A toy robot's left hand holds a 15 g accessory and turns 90° each way at the wrist. The forearm closes round it in two halves: its end wall is 1.8 mm thick with a 5.1 mm hole, a friction ring, 5 mm inside with a 1.5 mm cord, lies on the wall's inner face, and two stop ribs stand from 4.3 to 5.6 mm to each side of the axis, beginning 1.6 mm behind it. Measured down from the forearm's end, a thumb 4.6 mm wide turns on a 2 mm steel pin, 8 mm long, 6.1 mm down, 5.6 mm toward the palm and centred 4.55 mm to one side; a separate back plate closes the hand 8 mm behind the axis, with a 4.6 mm screw boss 15.8 mm down that ends 4.2 mm behind the axis. Safety tests pull with 70 N and twist with 0.34 N m, and a child may push 10 N at the finger tips; 200,000 a year.

The wrist is the thin place, so I size it first. A solid 4.9 mm peg fits the hole. With the finger tips 34 mm away, 10 N gives 340 N mm over 11.6 mm³, or 29 MPa; the twist gives 15 MPa and the pull 4 MPa. ABS takes each of these.

An 8 mm flange on the peg squeezes the ring against the wall by 0.3 mm, which holds the pose and keeps the hand in. A lug on the flange, reaching 5.5 mm from the axis, meets the ribs after a quarter turn each way.

The fingers are one curled piece with creases between them, since separate fingers would be thin and easily snapped. The palm is hollowed from the back to avoid thick plastic, and the back plate hides the hollow; its screw goes in from the palm. The thumb sits in a 4.8 mm slot, and its pin is pressed in on both sides of it. The mould parts through wrist and knuckles, and only the pin's hole needs a slide.

The part in build123d (millimetres):

```python
"""Left hand. The origin is the elbow's pivot, 36.2 mm above the forearm's end, with Y up the limb; the palm is drawn toward +Z and mirrored to -Z at the end."""

import math
from build123d import *

WALL = 1.8
DRAFT = 1.5
CORE_DRAFT = 0.7
PLAY = 0.2
REACH = 60  # further than any shell is deep
CLEAR_D = 2.5
BOSS_D, TOWER_D, WELL_D, SEAT_T, SPIGOT = 4.6, 7.4, 4.9, 1.6, 0.8
RING_CORD = 1.5
RING_SQUEEZE = 0.35
PIN_D = 2
WRIST_Y = -36.2
WRIST_PEG_D, WRIST_FLANGE, WRIST_LUG = 4.9, (8, 2.4), (3.2, 5.5)
HAND_END, HAND_BACK, HAND_HALF = WRIST_Y - 0.1, 8, 11.6
HAND_PLAN = [(-7.7, HAND_END + 1), (7.7, HAND_END + 1), (9.2, -48.8), (HAND_HALF - 0.3, -48.8, 1), (HAND_HALF, -76), (-HAND_HALF, -76), (0.3 - HAND_HALF, -48.8, 1), (-9.2, -48.8)]
PALM = [(HAND_END, 0), (-36.6, 7.8, 2), (-44, 9, 3), (-47.5, 2.4, 2), (-57, 1, 4), (-62.5, 1.6), (-65.4, 0), (-63.9, -6.2, 1), (-61, -HAND_BACK, 1), (-36.6, -HAND_BACK, 0.5)]
FINGER = [(-60, -5.6), (-65.4, -5.6, 1.2), (-66, -4.4), (-69.2, -3.4, 1.2), (-70.3, -1.6), (-70.6, 0), (-70.3, 1.6), (-69.4, 7, 9), (-68, 13, 2.2), (-64.5, 12.6, 2.2), (-64.3, 3.4, 1.5), (-60, 0.6)]
FINGER_PITCH, KNUCKLE, KNUCKLE_D = 5.8, (-61.5, 0), 6.8
PALM_SCREW, PALM_JOINT = (0, -52), 4.2
THUMB_PIVOT, THUMB_X, THUMB_W, THUMB_PIN_L = (-42.3, 5.6), -4.55, 4.6, 8
THUMB_PIN_FROM = -8.2


def slope(degrees):
    return math.tan(math.radians(degrees))


def oblong(x0, y0, x1, y1, radius=0):
    return [(x0, y0, radius), (x1, y0, radius), (x1, y1, radius), (x0, y1, radius)]


def contour(outline, z=0, inset=0):
    """The outline as a wire at height z, each side moved in by inset."""
    points = [Vector(x, y, z) for x, y, *_ in outline]
    hand = math.copysign(1, sum(a.cross(b).Z for a, b in zip(points, points[1:] + points[:1])))
    ways = [(b - a).normalized() for a, b in zip(points, points[1:] + points[:1])]
    turns = [math.atan2(ways[k - 1].cross(way).Z, ways[k - 1].dot(way)) for k, way in enumerate(ways)]
    points = [p + (Vector(-way.Y, way.X) + way * math.tan(turn / 2)) * (hand * inset) for p, way, turn in zip(points, ways, turns)]
    sides = [(b - a).length for a, b in zip(points, points[1:] + points[:1])]
    radii = [max(c[2] - inset * hand * math.copysign(1, turn), 0.25) if c[2:] and c[2] else 0 for c, turn in zip(outline, turns)]
    wants = [r * abs(math.tan(turn / 2)) for r, turn in zip(radii, turns)]
    shares = [min(1, 0.94 * side / (want + after + 1e-9)) for side, want, after in zip(sides, wants, wants[1:] + wants[:1])]
    backs = [want * min(shares[k - 1], shares[k]) for k, want in enumerate(wants)]
    edges = []
    for k, (p, way, back) in enumerate(zip(points, ways, backs)):
        after = (k + 1) % len(points)
        if back:
            edges.append(Edge.make_tangent_arc(p - ways[k - 1] * back, ways[k - 1], p + way * back))
        edges.append(Edge.make_line(p + way * back, points[after] - way * backs[after]))
    return Wire(edges)


def pad(outline, *levels, smooth=False):
    """A solid that rises through the levels (height, inset) of one outline."""
    return Solid.make_loft([contour(outline, z, inset) for z, inset in levels], ruled=not smooth)


def prism(outline, z0, z1, draft=DRAFT, true_at=None, grow=0):
    """The outline from z0 to z1, narrowing upward by the draft (widening, if that is negative)."""
    true_at = z0 if true_at is None else true_at
    return pad(outline, *[(z, (z - true_at) * slope(draft) - grow) for z in (z0, z1)])


def turned(profile, at=(0, 0, 0), axis=(0, 0, 1)):
    """A solid of revolution through the profile (radius, height), closed along its axis."""
    corners = [(0, profile[0][1])] * bool(profile[0][0]) + list(profile) + [(0, profile[-1][1])] * bool(profile[-1][0])
    section = Face(Plane.XZ.rotated((0, 0, 37)) * contour(corners))
    return Plane(at, z_dir=axis) * Solid.revolve(section, 360, Axis.Z)


def peg(at, d, z0, z1, draft=CORE_DRAFT):
    """A round of diameter d at z0 that narrows upward by the draft."""
    return turned([(d / 2, z0), (d / 2 - (z1 - z0) * slope(draft), z1)], (*at, 0))


def bore(at, d, z, depth):
    """A drafted hole with a lead-in that goes up from height z."""
    return turned([(d / 2 + 0.35, z - 0.1), (d / 2, z + 0.25), (d / 2 - depth * slope(0.55), z + depth)], (*at, 0))


def tower(at, z):
    """The hollow post that meets a boss at height z and takes its end in a socket; left standing in the inside."""
    return peg(at, TOWER_D, z - SPIGOT, REACH, -CORE_DRAFT) - bore(at, BOSS_D + PLAY, z - SPIGOT, SPIGOT)


def well(at, z):
    """The counterbore and clearance hole down a tower that meets its boss at height z; sunk from the outside."""
    seat = z + SEAT_T
    return turned([(CLEAR_D / 2, z - 0.1), (CLEAR_D / 2, seat), (WELL_D / 2, seat), (WELL_D / 2 + (REACH - seat) * slope(0.55), REACH)], (*at, 0))


def thumb_pin_hole():
    """Drawn by a slide from the thumb's side."""
    return turned([(PIN_D / 2 + 0.2, -30), (PIN_D / 2 + 0.1, THUMB_PIN_FROM - 0.1), (PIN_D / 2 - 0.02, THUMB_PIN_FROM + 0.1), (PIN_D / 2 - 0.02, THUMB_PIN_FROM + THUMB_PIN_L + 0.1)], (0, *THUMB_PIVOT), (1, 0, 0))


def wrist_flange_y():
    """The face that squeezes the wrist's ring against the forearm's wall."""
    return WRIST_Y + WALL + RING_CORD - RING_SQUEEZE + 0.05


flip = True

flange, (flange_d, flange_t) = wrist_flange_y(), WRIST_FLANGE
side, r, across = HAND_HALF - 0.2, KNUCKLE_D / 2, Location(Plane.YZ)
creases = [(k * FINGER_PITCH + step, inset) for k in (-1, 0, 1) for step, inset in ((-0.9, 0), (0, 0.75), (0.9, 0))]
with BuildPart() as palm:
    add(across * pad(PALM, (-HAND_HALF - 0.3, 0.9), (1.2 - HAND_HALF, 0), (HAND_HALF - 1.2, 0), (HAND_HALF + 0.3, 0.9)))
    add(across * pad(FINGER, (-HAND_HALF - 0.2, 0.9), (1.1 - HAND_HALF, 0), *creases, (HAND_HALF - 1.1, 0), (HAND_HALF + 0.2, 0.9)))
    add(pad(HAND_PLAN, (-15, 15 * slope(CORE_DRAFT)), (0, 0), (15, 15 * slope(CORE_DRAFT))), mode=Mode.INTERSECT)
    add(turned([(WRIST_PEG_D / 2, HAND_END - 1), (WRIST_PEG_D / 2, flange), (flange_d / 2, flange + 0.05), (flange_d / 2, flange + flange_t - 0.1), (0, flange + flange_t)], axis=(0, 1, 0)))
    add(prism(oblong(-WRIST_LUG[0] / 2, flange + 0.1, WRIST_LUG[0] / 2, flange + flange_t - 0.15), 2, WRIST_LUG[1], CORE_DRAFT, WRIST_LUG[1]))
    add([turned([(r, side - 2), (r, side + 0.3), (r - 1.2, side + 0.45), (r - 1.4, side + 0.9), (0, side + 1.2)], (0, *KNUCKLE), (way, 0, 0)) for way in (1, -1)])
    hollow = pad([(-5.7, -38.6), (5.7, -38.6), (7.2, -50.6), (9.2, -50.6), (9.2, -57), (-9.2, -57), (-9.2, -50.6), (-7.2, -50.6)], (-HAND_BACK - 1, 0), (-0.9, 0.3))
    add(hollow + prism(oblong(1.4, -43.4, 5.4, -39.2), -2, 6) - tower(PALM_SCREW, -PALM_JOINT), mode=Mode.SUBTRACT)
    add(prism(oblong(THUMB_X - THUMB_W / 2 - 0.1, -50, THUMB_X + THUMB_W / 2 + 0.1, THUMB_PIVOT[0] + 3.6), THUMB_PIVOT[1] - 3.4, 14, -0.55), mode=Mode.SUBTRACT)
    add(Pos(Z=-HAND_BACK / 2) * pad(oblong(2 - HAND_HALF, -65.2, HAND_HALF - 2, -58.6, 1.5), (0, 1), (2, 0.3), (20, 0)), mode=Mode.SUBTRACT)
    add([well(PALM_SCREW, -PALM_JOINT), thumb_pin_hole()], mode=Mode.SUBTRACT)
    if flip:
        mirror(about=Plane.XY, mode=Mode.REPLACE)

result = palm.part
```
